Soft polyurethane pads, 12 mm thick, are held to a gripper's metal plates by countersunk M6 screws, and a screw tightened on the pad itself would sink in and work loose. This part goes into a stepped hole in the pad, 16.5 mm wide from the face and 10.5 mm through the last 5 mm, and lets the screw tighten on metal while it still grips the pad. It must stay at least 2 mm below the pad's face, which presses on sand cores, and 240 are needed a year.

The collar stands on the plate, so the screw's force goes through steel and the pad sees only a set squeeze. Its stem is 4.5 mm long against the pad's 5 mm web, which compresses the web by a tenth.

The head is 16 mm across and the stem 10 mm, each with 0.25 mm of room all round. The total height of 9 mm leaves 3 mm of pad to wear away before a core touches steel. The 6.6 mm bore is countersunk to 13.44 mm, so the screw's head lies flush. Around the bore, the stem keeps a wall of 1.7 mm.

At this number it is turned from drawn bar in free-cutting steel, in one chucking, and the parting tool also forms the stem. Tumbling takes off the burrs, and blackening gives light protection against rust.

The model, in CadQuery:

```python
"""Pad collar. Lets a pad's screw tighten on metal."""

import cadquery as cq

CLEARANCE = {4: 4.5, 5: 5.5, 6: 6.6, 8: 9, 10: 11, 16: 17}
SUNK_HEAD = {6: (13.44, 4), 8: (17.92, 5)}  # ISO 10642: head diameter, key
PAD_COLLAR_D, PAD_COLLAR_H, PAD_STEM_D, PAD_STEM_L = 16, 9, 10, 4.5  # squeezes the web by a tenth, and leaves 3 mm of pad to wear

collar = (
    cq.Workplane("XY")
    .circle(PAD_STEM_D / 2)
    .extrude(PAD_STEM_L)
    .faces(">Z")
    .workplane()
    .circle(PAD_COLLAR_D / 2)
    .extrude(PAD_COLLAR_H - PAD_STEM_L)
    .faces(">Z")
    .workplane()
    .cskHole(CLEARANCE[6], SUNK_HEAD[6][0], 90)
)

result = collar
```
